The robot's base stands on the tool frame at four points, on a 213 mm square, and each point needs a foot that sets its height. Heights count from the base's underside. The base is 20 mm thick there and tapped M14 x 1 right through. On top of it goes a lock nut, 8 mm high and 17 mm across flats. The foot has to stand anywhere from 1 to 6 mm proud underneath, and is turned and locked from above with a spanner; the body's cover is 28 mm from its axis.

The frame's M8 hold-down bolt passes through the foot. The bolt's 13 mm head presses on the foot's top with up to 8 kN; weight and tilt add about 230 N. The robot works in a clean room at 15 to 40 °C and is wiped with alcohol. We need 1,200 a year.

The foot has to be a screw and a sleeve at once: it sets the height in an M14 x 1 thread, and an M8 bolt passes through it. I turn it from stainless 303 bar, which machines freely and needs no coating in a clean room.

- **Bore:** 9 mm, so the M8 bolt passes freely.
- **Shank:** 34 mm, which is 20 for the base, 8 for the nut and 6 for the highest setting. There the head just meets the nut.
- **Relief:** 2 mm long and 12.4 mm across under the head. The thread ends cleanly, and the nut can still run up to the head.
- **Head:** a hexagon 17 mm across flats and 9 mm high. One size of spanner fits it and the nut, and its top carries the bolt's head.

The relief is the weakest section, with π/4 × (12.4² - 9²) = 57 mm². The bolt's 8 kN gives 140 N/mm² there, and 303 yields at about 200. One turn moves a corner 1 mm.

The model, in FreeCAD:

```python
"""Levelling screw. It stands head up on z = 0, which lies 1 to 6 mm below the base's underside."""

import math

import FreeCAD as App
import Part
from FreeCAD import Vector

UP = Vector(0, 0, 1)
DOWN = Vector(0, 0, -1)
EDGE = 0.5
FOOT_BORE = 9
FOOT_THREAD = 14
FOOT_HEX = 17
FOOT_HEAD = 9
FOOT_SHANK = 34
FOOT_RELIEF = (12.4, 2)  # at the thread's end


def bore(part, d, depth, mouth):
    """A reamed or bored hole, with its lead-in."""
    part = part.cut(Part.makeCylinder(d / 2, depth, mouth, DOWN))
    return part.cut(Part.makeCone(d / 2 + EDGE, d / 2, EDGE, mouth, DOWN))


def turn(*profile):
    """Revolves the outline (r, z) about z."""
    points = [Vector(r, 0, z) for r, z in profile]
    face = Part.Face(Part.makePolygon(points + points[:1]))
    return face.revolve(Vector(0, 0, 0), UP, 360)


def hexagon(flats, z0, z1):
    r = flats / 2 / math.cos(math.radians(30))
    angles = [math.radians(60 * i) for i in range(6)]
    points = [Vector(r * math.cos(a), r * math.sin(a), z0) for a in angles]
    face = Part.Face(Part.makePolygon(points + points[:1]))
    return face.extrude(Vector(0, 0, z1 - z0))


def chamfered_hexagon(flats, z0, z1):
    """The first feature of a nut or a hexagon head."""
    r, drop = 0.48 * flats, 0.07 * flats
    return hexagon(flats, z0, z1).common(
        turn((0, z0), (r, z0), (1.25 * r, z0 + drop), (1.25 * r, z1 - drop), (r, z1), (0, z1))
    )


def rim_edges(part, *ends):
    """The outlines of the lowest (0) and highest (-1) face."""
    faces = [face for face in part.Faces if face.BoundBox.ZLength < 0.001]
    faces.sort(key=lambda face: face.CenterOfMass.z)
    return [edge for end in ends for edge in faces[end].OuterWire.Edges]


part = chamfered_hexagon(FOOT_HEX, FOOT_SHANK, FOOT_SHANK + FOOT_HEAD)
part = part.fuse(Part.makeCylinder(FOOT_RELIEF[0] / 2, FOOT_SHANK))
part = part.fuse(Part.makeCylinder(FOOT_THREAD / 2, FOOT_SHANK - FOOT_RELIEF[1])).removeSplitter()
part = part.makeChamfer(0.8, rim_edges(part, 0))
part = bore(part, FOOT_BORE, FOOT_SHANK + FOOT_HEAD, Vector(0, 0, FOOT_SHANK + FOOT_HEAD))

result = part
Part.show(result)
```
